A 20 kg drone lands on two runners, and we need 400 of them a year. Counting from a runner's middle, two leg fittings sit at 47 mm to either side; each is 20 mm long, has a 14.2 mm bore for bonding, and has an M3 screw that comes up from below to fix its place and roll. Rubber feet, 40 mm long, hang under the runner at 87 mm to either side, and a rubber cap with a 14.1 mm bore, 17 mm deep, closes each end. In a level landing at 2 m/s every foot pushes up with about 1,300 N, and the runner must not stay bent.

The foot pushes 30 mm outside the face of the leg fitting, so the runner is a short cantilever with 39 N m at its root. A 14 mm tube with a 12 mm bore has a section modulus of 124 mm³ and sees 314 MPa there, and up to 420 MPa between the fittings if the legs take no share. That rules out 6061, which yields near 276 MPa. 7075 yields at 503 MPa and keeps the piece at 33 g.

The tube is sawn to 288 mm. Each end then stands 37 mm beyond the foot, which leaves 20 mm between foot and cap.

Two 3.2 mm holes, 94 mm apart, are drilled in a jig through the lower wall only. They lie inside the bonded fittings, which support the wall around them, and they set spacing and roll while the adhesive cures. The tube is anodised after drilling.

CAD program (build123d, mm):

```python
"""Skid."""

from functools import cache
from build123d import *

UP = (Align.CENTER, Align.CENTER, Align.MIN)
SIDES = (1, -1)
SKID_L = 288
LEG_Y = 47
GEAR_D, GEAR_BORE = 14, 12
LEG_HOLE_D = 3.2
SKID_HOLES = [SKID_L / 2 + k * LEG_Y for k in SIDES]


def tube(outside, bore, length):
    with BuildPart() as piece:
        with BuildSketch():
            Circle(outside / 2)
            Circle(bore / 2, mode=Mode.SUBTRACT)
        extrude(amount=length)
    return piece.part


@cache
def make_skid():
    """z runs along the runner from one end, so its middle is at SKID_L / 2; -y points down. The two holes set the leg fittings' spacing and roll."""
    with BuildPart() as skid:
        add(tube(GEAR_D, GEAR_BORE, SKID_L))
        with Locations(*[(0, 0, z) for z in SKID_HOLES]):
            Cylinder(LEG_HOLE_D / 2, GEAR_D, rotation=(90, 0, 0), align=UP, mode=Mode.SUBTRACT)
    return skid.part


result = make_skid()
```
